The sweeping roller's shaft runs in a sealed 6204 bearing (20 × 47 × 14 mm) at each end. Design the piece that holds this bearing on the outer face of a 12 mm steel arm.

With that face as zero and outward positive, the bearing lies at 0–14. The arm has a 40 mm hole on the shaft's axis and four M6 threads on a 66 mm circle, the first at 45° to the arm. On one arm a 2 mm sheet cheek lies on your piece and shares its screws; its hole can suit yours. On that side a pulley of 136 mm starts at 20. A spacer of 28 mm diameter runs from the bearing to the pulley.

Belt pull and bumps reach 1.5 kN across the shaft. The two arms are never perfectly in line. Dust and water are constant. 400 a year.

I make this a flanged cup that traps the bearing against the arm. The arm's 40 mm hole stops the outer ring on one side, and a lip with a 40 mm bore stops it on the other. No circlip is needed, and the 28 mm spacer passes freely. It is turned from free-cutting steel and zinc plated.

The seat is 47 mm across and 14 mm deep, without interference, so the bearing goes in by hand. With a 4 mm lip the cup is 18 mm high, 2 mm short of the pulley.

The flange is 80 mm by 8 mm. Its 6.6 mm holes let the cup settle in line with the shaft before the screws are tightened. Friction then holds it: four M6 at 8.3 kN × 0.15 = 5 kN against 1.5 kN. The cup's 55 mm outside just clears the screw heads and centres the cheek.

CAD program (build123d, mm):

```python
"""Bearing carrier."""

import math
from build123d import *

CLEAR = {3: 3.4, 4: 4.5, 5: 5.5, 6: 6.6, 8: 9, 10: 11}
CARRIER_D, CARRIER_PCD, CARRIER_FLANGE = 80, 66, 8
BEARINGS = {6205: (25, 52, 15, 33.6), 6204: (20, 47, 14, 28.6), 6003: (17, 35, 10, 22.8), "idler": (10, 60, 16, 16.4)}  # bore, outside, width, inner ring


def circle_of(diameter, count, start=0):
    return [(diameter / 2 * math.cos(a), diameter / 2 * math.sin(a)) for a in (math.radians(start + 360 * k / count) for k in range(count))]


def outline(points, radius=0, plane=Plane.XY):
    """A polygon with rounded corners."""
    with BuildSketch(plane) as sketch:
        Polygon(*points, align=None)
        if radius:
            fillet(sketch.vertices(), radius)
    return sketch.sketch


def stepped(outside, bore=(), start=0, edge=0.5):
    """Half the section of a turned piece along z, from (diameter, length) steps, with a lead-in chamfer on each corner."""
    def chain(steps):
        z, points = start, []
        for diameter, length in steps:
            points += [Vector(diameter / 2, z), Vector(diameter / 2, z := z + length)]
        return points
    ring = chain(outside) + chain(bore or [(0, sum(length for _, length in outside))])[::-1]
    points = []
    for before, corner, after in zip(ring[-1:] + ring, ring, ring[1:] + ring):
        a, b = before - corner, after - corner
        cut = edge and corner.X > 0 and b.cross(a).Z > 0 and min(a.length, b.length) > 2.2 * edge
        points += [corner + a.normalized() * edge, corner + b.normalized() * edge] if cut else [corner]
    return outline([(p.X, p.Y) for p in points], plane=Plane.XZ)


_, seat, width, _ = BEARINGS[6204]
with BuildPart() as carrier:
    revolve(stepped([(CARRIER_D, CARRIER_FLANGE), (55, width + 4 - CARRIER_FLANGE)], [(seat, width), (40, 4)]), Axis.Z)
    with Locations(*circle_of(CARRIER_PCD, 4, 45)):
        Hole(CLEAR[6] / 2)

result = carrier.part
```
